Between two floors of a mobile robot runs an open slot, through which a laser scanner looks out. Four pillars further in, 79 mm long, keep the floors apart, and four posts near the rim join their edges.

Each post stands on the lower floor and ends 75 mm above it, under a 4 mm tab of the sheet band round the slot's upper edge. The upper floor lies on the tab. M4 screws come from both ends on the post's axis. The lower ones reach 9 mm into the post, the upper ones 5 mm.

The nearest post is 186 mm from the scanner and may hide no more than 3° of its view. When somebody lifts the robot by its upper edge, one post can take half its weight, 220 N, in pull. The posts are visible from outside and get touched. That makes 600 a year.

The scanner sets the thickness: 3° at 186 mm is 9.7 mm. I take 8 mm bar, which hides 2.5°.

With an M4 thread in it, the bar still has about 38 mm² of section, so 220 N gives 6 MPa. Strength therefore does not ask for more.

Each post is turned from stainless 303, which machines freely and needs no paint that fingers could wear off. It is faced to 75 mm so that post and tab together are as long as the 79 mm pillars and the upper floor stays level, and both rims have a 0.5 mm chamfer.

Both ends are tapped M4, 11 mm deep. The lower screw reaches 9 mm and so cannot bottom. The ends are alike, so a post cannot be fitted the wrong way up.

The model, in CadQuery:

```python
"""Slot post."""

import cadquery as cq

PITCH = {2: 0.4, 2.5: 0.45, 3: 0.5, 4: 0.7, 5: 0.8, 6: 1, 8: 1.25, 12: 1.75}
PILLAR_L = 79
POST_D = 8
TAB_T = 4


def spacer(d, length, thread, depth):
    """A round bar with a tapped hole in each end."""
    core, floor = thread - PITCH[thread], depth + 3 * PITCH[thread]
    return (
        cq.Workplane("XY")
        .circle(d / 2)
        .extrude(length)
        .faces("|Z")
        .edges()
        .chamfer(0.5)
        .faces(">Z")
        .workplane()
        .cboreHole(core, thread, depth, floor)
        .faces("<Z")
        .workplane()
        .cboreHole(core, thread, depth, floor)
    )


POST_THREAD = (4, 11)
POST_L = PILLAR_L - TAB_T


result = spacer(POST_D, POST_L, *POST_THREAD)
```
